Picture a row of thin air chambers that bulge lengthwise and so bend a soft finger. Your part goes round one chamber and stops it from growing sideways and upward.

Take x = 0 at the chamber's middle and z = 0 at the seam with the base. The chambers repeat every 6.5 mm, and neighbours must not touch at rest. Two very soft silicone walls are cast into your part. Together they form an arch centred at z = 4.75, with a radius of 7.8 mm at x = ±0.8 that slopes in to 4.7 mm at x = ±3.1. Your feet are bonded to a base 18 mm wide and bridge a joint in it at x = 0. The finger may be 22 mm wide. The air reaches 72 kPa at most, and the walls must stay free to swell out lengthwise. Fifty a year.

A band that holds the air in but lets the walls out should be stiff round the arch and short along the finger. I cast it in silicone of 58 Shore A, which still bonds to the soft walls when they cure against it.

The outside is an arch of 9 mm radius with a rounded bead, which leaves 1.2 mm over the walls' ridge. At its edges the rim reaches 3.8 mm inward from that arch and so cups the sloping edges of both walls. Down the legs the bead broadens to the full 6.2 mm, which gives the feet more area to bond and to bridge the joint in the base. That length leaves 0.3 mm to the next rim.

A round crease, 0.8 mm wide, runs along the inside and leaves 0.6 mm of rubber. The two halves of the rim can spread there under pressure and help to push the neighbours apart.

CAD program (build123d, mm):

```python
"""Rim. C-shaped rim, which keeps its chamber from swelling sideways and cups the edges of its two soft walls."""

from build123d import *

PITCH = 6.5
FINGER_W = 18
FINGER_H = 18.75
BASE_T = 5
ARCH_R = FINGER_W / 2
ARCH_Z = FINGER_H - BASE_T - ARCH_R
RIM_T, RIM_DEPTH = 1.2, 3.8  # beside its crease and at the edges of its feet
CREASE_W, CREASE_T = 0.8, 0.6  # a round groove inside a rim, and what it leaves: the rim's halves spread there, and press on their neighbours too
BEAD_W, BEAD_H, BEAD_FLARE = 5.5, 5, 3.5  # the rim's rounded outside, and what each flank gains toward the seam
OPENING_R = ARCH_R - RIM_T
GAP = 0.3  # between two soft walls at rest
CHAMBER_L = PITCH - GAP
WALL_T = 2.4  # balloons at about 80 kPa
WALL_FLAT_R, WALL_BLEND = 4.7, 2  # a wall is flat to that radius, and then slopes in under its rim
RIDGE_W, RIDGE_R = 1.6, 1  # where the two slopes meet under the rim
LINING_T = 0.5


def rounded_outline(corners):
    """A polygon through (x, y, radius), counterclockwise."""
    with BuildSketch() as outline:
        Polygon(*[(x, y) for x, y, _ in corners], align=None)
        for x, y, r in corners:
            if r:
                fillet(outline.vertices().sort_by_distance((x, y, 0))[0], r)
    return outline.sketch


def keep_between(start, end):
    """Cuts the part that is being built to length along x."""
    split(bisect_by=Plane.YZ.offset(start), keep=Keep.TOP)
    split(bisect_by=Plane.YZ.offset(end), keep=Keep.BOTTOM)


def arch_prism(radius, length):
    """The arch of that radius, standing on the seam."""
    with BuildPart() as prism:
        with BuildSketch(Plane.YZ):
            with BuildLine():
                Polyline((radius, ARCH_Z), (radius, 0), (-radius, 0), (-radius, ARCH_Z))
                ThreePointArc((-radius, ARCH_Z), (0, ARCH_Z + radius), (radius, ARCH_Z))
            make_face()
        extrude(amount=length / 2, both=True)
    return prism.part


def arched(plan):
    """A section that is symmetric in plan, run round the arch and down to the seam."""
    with BuildPart() as part:
        extrude(Pos(0, 0, ARCH_Z) * plan, amount=-ARCH_Z)
        revolve(Pos(0, 0, ARCH_Z) * split(plan, Plane.XZ, Keep.BOTTOM, mode=Mode.PRIVATE), Axis((0, 0, ARCH_Z), (1, 0, 0)), 180)
    return part.part


def pillow():
    """The outside of a chamber's two soft walls."""
    flank = [(RIDGE_W / 2, -OPENING_R, RIDGE_R), (CHAMBER_L / 2, -WALL_FLAT_R, WALL_BLEND), (CHAMBER_L / 2, WALL_FLAT_R, WALL_BLEND), (RIDGE_W / 2, OPENING_R, RIDGE_R)]
    return arched(rounded_outline([*flank, *[(-x, -y, r) for x, y, r in flank]]))


def chamber_air(end=False):
    """The room between a chamber's walls; it runs out into the rim's crease, which an end chamber lacks."""
    with BuildSketch() as slot:
        SlotOverall(2 * (OPENING_R - LINING_T), CHAMBER_L - 2 * WALL_T, rotation=90)
        if not end:
            SlotOverall(2 * (ARCH_R - CREASE_T), CREASE_W, rotation=90)
    return arched(slot.sketch)


def rim_opening(end=False):
    """What a rim leaves free for the soft walls and the air."""
    with BuildPart() as opening:
        add([pillow(), chamber_air(end), arch_prism(ARCH_R - RIM_DEPTH, PITCH)])
    return opening.part


def bead_section(shoulder, foot, flare=0):
    """A rim's rounded outside in plan, on the +y side; shoulder and foot shape its flank toward +x."""
    inner = ARCH_R - BEAD_H
    outer = inner + 4 * BEAD_H / 3
    with BuildSketch() as section:
        with BuildLine():
            crown = Bezier((foot + flare, inner), (shoulder + flare, outer), (-BEAD_W / 2 - flare, outer), (-BEAD_W / 2 - flare, inner))
            Line(crown @ 1, crown @ 0)
        make_face()
    return section.sketch


def bead(shoulder, foot):
    """That section runs round the arch, and broadens down both legs toward the seam."""
    steps = 3
    with BuildPart() as skin:
        loft([Pos(0, 0, ARCH_Z * (1 - k / steps)) * bead_section(shoulder, foot, BEAD_FLARE * (k / steps) ** 2) for k in range(steps + 1)])
        mirror(about=Plane.XZ)
        revolve(Pos(0, 0, ARCH_Z) * bead_section(shoulder, foot), Axis((0, 0, ARCH_Z), (1, 0, 0)), 180)
    return skin.part


with BuildPart() as rim:
    add(bead(BEAD_W / 2, BEAD_W / 2))
    keep_between(-CHAMBER_L / 2, CHAMBER_L / 2)
    add(rim_opening(), mode=Mode.SUBTRACT)

result = rim.part
```
